The PTFE valve block of a titrator's burette has an open liquid channel in its top, under a 0.5 mm gasket. This part presses the gasket down. The valve's axis lies 58 mm behind the cylinder's.

- The channel runs from axis to axis inside an O-ring laid in a 6 mm wide oval. The liquid reaches 2 bar.
- Eight M3 screws pass through: four on a 31 mm circle round the cylinder's axis and four on a 27 mm circle round the valve's, all at 45°. Steel spacers round them, 4.4 mm outside, end level with the gasket.
- Two port bosses, 9 mm across, stand 12 mm left and right of the valve's axis and rise 2.5 mm above the gasket.
- A rotor's face, 15.2 mm across, pushes the block up at the valve's axis with 350 N.
- Room: 21.4 mm round each axis, 21.9 mm across midway.
- Titrant may drip on it.
- 1,500 a year.

PTFE and a thin gasket can't hold themselves flat, so a stiff sheet has to do it. I cut it by laser from 304 stainless, which needs no tool at 1,500 a year and stands drips of most titrants. Hydrochloric acid, a common one, pits it, so drips of that must be rinsed off before they dry.

The rotor's push sets the thickness. Half of the 350 N acts about 3.2 mm from the line through the ports, and the screws hold 9.5 mm from it: 175 x 6.3 = 1,100 N mm. Beside the port holes 23.4 mm of width is left, and at 1.5 mm thick that bends at about 126 MPa. At 1 mm it would be 280 MPa, beyond the yield of 304.

Between the lobes there are no screws for 37 mm. There 2 bar on the 6 mm oval is 1.2 N/mm, which by itself bows the 21.5 mm waist by about 0.03 mm. The O-ring's own push adds to that.

The 3.4 mm screw holes are smaller than the spacers, so the plate lands on steel and the screws can't crush the PTFE. The port holes are 9.5 mm, and the bosses stand 1 mm proud.

The part in build123d (millimetres):

```python
"""Clamp plate."""

from math import cos, radians, sin, sqrt
from build123d import *

SPAN = 58
LOBE = 21.2
WAIST = 45.5
CLAMP_T = 1.5
PORT_X = 12
PORT_D = 9
GUARD_PCR = 15.5
SLEEVE_PCR = 13.5
SUB = Mode.SUBTRACT


def polar(r, angle, x=0, y=0):
    return x + r * cos(radians(angle)), y + r * sin(radians(angle))


BLOCK_SCREWS = [polar(r, a, 0, y) for r, y in ((GUARD_PCR, 0), (SLEEVE_PCR, SPAN)) for a in (45, 135, 225, 315)]


def eight(r):
    """Two lobes of radius r over cylinder and valve, with a hollow waist."""
    side = sqrt(WAIST**2 - (SPAN / 2) ** 2)
    x, y = side * r / WAIST, SPAN / 2 * r / WAIST
    with BuildSketch() as shape:
        with BuildLine():
            ThreePointArc((-x, y), (0, -r), (x, y))
            ThreePointArc((x, y), (side - WAIST + r, SPAN / 2), (x, SPAN - y))
            ThreePointArc((x, SPAN - y), (0, SPAN + r), (-x, SPAN - y))
            ThreePointArc((-x, SPAN - y), (WAIST - r - side, SPAN / 2), (-x, y))
        make_face()
    return shape.sketch


PORTS = [(-PORT_X, SPAN), (PORT_X, SPAN)]  # suction left, delivery right
outline = eight(LOBE)
thickness = CLAMP_T
holes = [(3.4, BLOCK_SCREWS), (PORT_D + 0.5, PORTS)]

with BuildPart() as piece:
    with BuildSketch():
        add(outline)
        for d, places in holes:
            with Locations(places):
                Circle(d / 2, mode=SUB)
    extrude(amount=thickness)

result = piece.part
```
